- Holds the front end block of a lane guide down on a concrete floor.
- Datum: the block's inner rear corner; outward, and back or forward.
- The block is hollow and closed, 245 mm high with its foot. Its corners are at (0, 0), (0, 95 forward), (275, 179 forward) and (275, 84 forward). A 5 mm plate covers its slanted rear face.
- A rail 160 mm high runs back from that face, between 5 and 70 mm outward, 30 mm above the floor.
- Pallet trucks drive past on the inner side. Nothing may stand more than 10 mm into the lane.
- Worst knock: 3 kN outward at the block's top.
- The finished guide is coated in an oven.
- 80 a year.

The block is closed on top, so its fixings have to stand outside it, and the lane and the truck's path rule out the inner side and the front. That leaves the wedge behind the slanted face. The foot is 10 mm S235, 300 x 225 mm, laser-cut, and reaches 25 mm behind the datum to make room there.

Two 14 mm holes take M12 anchors at 115 and 250 mm outward, both clear of the rail, so a spanner fits. The foot stands 5 mm into the lane and 20 mm past the block on the outer side.

A 3 kN knock at 245 mm makes 735 N m. Tipping about the outer edge, that pulls the inner anchor with about 3.8 kN; the floor has to prove it. A 12 mm hole under the block vents it during welding and coating.

The model, in build123d:

```python
"""Block foot."""

from build123d import *

PLATE_T = 10
CLEAR = {5: 5.5, 6: 6.6, 8: 9, 10: 11, 12: 14}  # clearance holes
VENT = 12
GUIDE_W = 275
BLOCK_FOOT_LINE = [(-5, 25), (295, 25), (295, -200), (-5, -200)]  # from the block's inner rear corner
BLOCK_FOOT_ANCHORS = [(115, 0), (250, -25)]
outline = BLOCK_FOOT_LINE[::-1]
thickness = PLATE_T
holes = [*((x, y, CLEAR[12]) for x, y in BLOCK_FOOT_ANCHORS), (GUIDE_W / 2, -90, VENT)]
corner = 5
slots = ()

with BuildPart() as part:
    with BuildSketch() as flat:
        if isinstance(outline, list):
            Polygon(*outline, align=None)
        else:
            Rectangle(*outline)
        fillet(flat.vertices(), corner)
        for x, y, d in holes:
            with Locations((x, y)):
                Circle(d / 2, mode=Mode.SUBTRACT)
        for x, y, size in slots:
            with Locations((x, y)):
                SlotOverall(*size, mode=Mode.SUBTRACT)
    extrude(amount=thickness / 2, both=True)

result = part.part
```
